The user bores this top jaw on the lathe to fit the work, 40 to 150 mm across. Three sit at 120° on a chuck.
- Datum: chuck face and axis, jaws open, outer end at the 127 mm rim. Each jaw closes by 4.4 mm and may be reset 4.5 mm further inward.
- Master jaw: 40 mm wide, 1.5 mm x 60° serration across it, pitch line 2 mm ahead of the face.
- A 15.97 mm tongue stands up to 6 mm ahead of the face along the jaw's middle.
- Two M12 x 30 screws, at 67 and 97 mm from the axis. Their tips must end between 15 and 16 mm behind the face.
- Front limit: 62 mm ahead of the face.
- Grip: 37 kN a jaw; up to 4,200 rpm.
- 6,000 a year with new chucks.

Since the user machines it, the jaw must stay soft: C45 flat bar, milled in two set-ups and not hardened. It is a block 110 x 40 x 42 mm, and its front ends 44 mm ahead of the face, inside the limit.

The nose starts 17 mm from the axis and is 18 mm wide, with slanted flanks. At the innermost setting it comes to about 8 mm from the axis, and the three jaws still don't touch. Small work therefore has metal to be bored from.

Screw heads sink 29 mm, which puts the tips 15.4 mm behind the face and leaves 17 mm of free height above the heads. A 150 mm step can be bored there; with the jaws at mid-stroke its wall falls just between the two counterbores. The back has teeth over its whole length, so the jaw can be reset by single pitches, and a 16 mm groove, 5 mm deep, for the tongue. The set must weigh the same, for balance.

The part in build123d (millimetres):

```python
"""Soft jaw."""

from math import radians, tan
from build123d import *

EDGE = 0.5
WAY_W = 40
PITCH, TOOTH_ANGLE, TOOTH_LAND, PITCH_LINE = 1.5, 60, 0.3, 2
TOOTH_H = (PITCH - TOOTH_LAND) / 2 / tan(radians(TOOTH_ANGLE / 2))
TOOTH_TIP = (PITCH / 2 - TOOTH_LAND) / 2 / tan(radians(TOOTH_ANGLE / 2))
SLOT_W = 16
SCREW_PITCH = 30
JAW_END = 127
SOFT_L, SOFT_H, NOSE_W, NOSE_ANGLE, GROOVE_DEPTH = 110, 42, 18, 30, 5
SOFT_BASE = PITCH_LINE - TOOTH_TIP
SOFT_TOP = SOFT_BASE + SOFT_H
SCREW_XS = (JAW_END - 2 * SCREW_PITCH, JAW_END - SCREW_PITCH)
JAW_HOLE, JAW_CBORE = 13, 19
JAW_SINK = 29
SOFT_GROOVES = [JAW_END - PITCH * k for k in range(int(SOFT_L / PITCH))]
UP = (Align.CENTER, Align.CENTER, Align.MIN)


def both_sides(half):
    """A symmetric outline from its half at +u."""
    return half + [(-u, v) for u, v in reversed(half)]


def turned(outline):
    """A piece turned about Z from (diameter, z) corners."""
    with BuildPart() as p:
        with BuildSketch(Plane.XZ):
            Polygon(*[(d / 2, z) for d, z in outline], align=None)
        revolve(axis=Axis.Z)
    return p.part


def bore(d, depth, drilled=0, tip_d=None, mouth=0):
    """The room of a hole along -Z; a drill of tip_d goes on to `drilled` and ends in its point."""
    outline = [(0, 1), (d + 2 * mouth, 1), (d + 2 * mouth, 0), (d, -mouth)] if mouth else [(0, 1), (d, 1)]
    outline.append((d, -depth))
    if drilled:
        tip_d = tip_d or d
        outline += [(tip_d, -depth), (tip_d, -drilled), (0, -drilled - tip_d / 2 / tan(radians(59)))]
    else:
        outline.append((0, -depth))
    return turned(list(dict.fromkeys(outline)))


def serration(xs, tip, way):
    """V grooves across a jaw, cut from the tooth tips at height `tip`, up (1) or down (-1)."""
    half = (PITCH - TOOTH_LAND) / 2
    with BuildPart() as p:
        with BuildSketch(Plane.XZ):
            with Locations(*[(x, tip) for x in xs]):
                Polygon((-half * way, 0), (half * way, 0), (0, way * TOOTH_H), align=None)
        extrude(amount=WAY_W, both=True)
    return p.part


SOFT_OUTLINE = [(x, y) for y, x in both_sides([
    (NOSE_W / 2, JAW_END - SOFT_L), (WAY_W / 2, JAW_END - SOFT_L + (WAY_W - NOSE_W) / 2 * tan(radians(NOSE_ANGLE))),
    (WAY_W / 2, JAW_END)])][::-1]

with BuildPart() as p:
    with BuildSketch(Plane.XY.offset(SOFT_BASE)):
        Polygon(*SOFT_OUTLINE, align=None)
    extrude(amount=SOFT_H)
    with Locations((0, 0, SOFT_BASE)):
        Box(2 * JAW_END, SLOT_W, GROOVE_DEPTH, align=UP, mode=Mode.SUBTRACT)
    add(serration(SOFT_GROOVES, SOFT_BASE, 1), mode=Mode.SUBTRACT)
    with Locations(*[(x, 0, SOFT_TOP) for x in SCREW_XS]):
        add(bore(JAW_CBORE, JAW_SINK, mouth=EDGE), mode=Mode.SUBTRACT)
        Hole(JAW_HOLE / 2, SOFT_H)

result = p.part
```
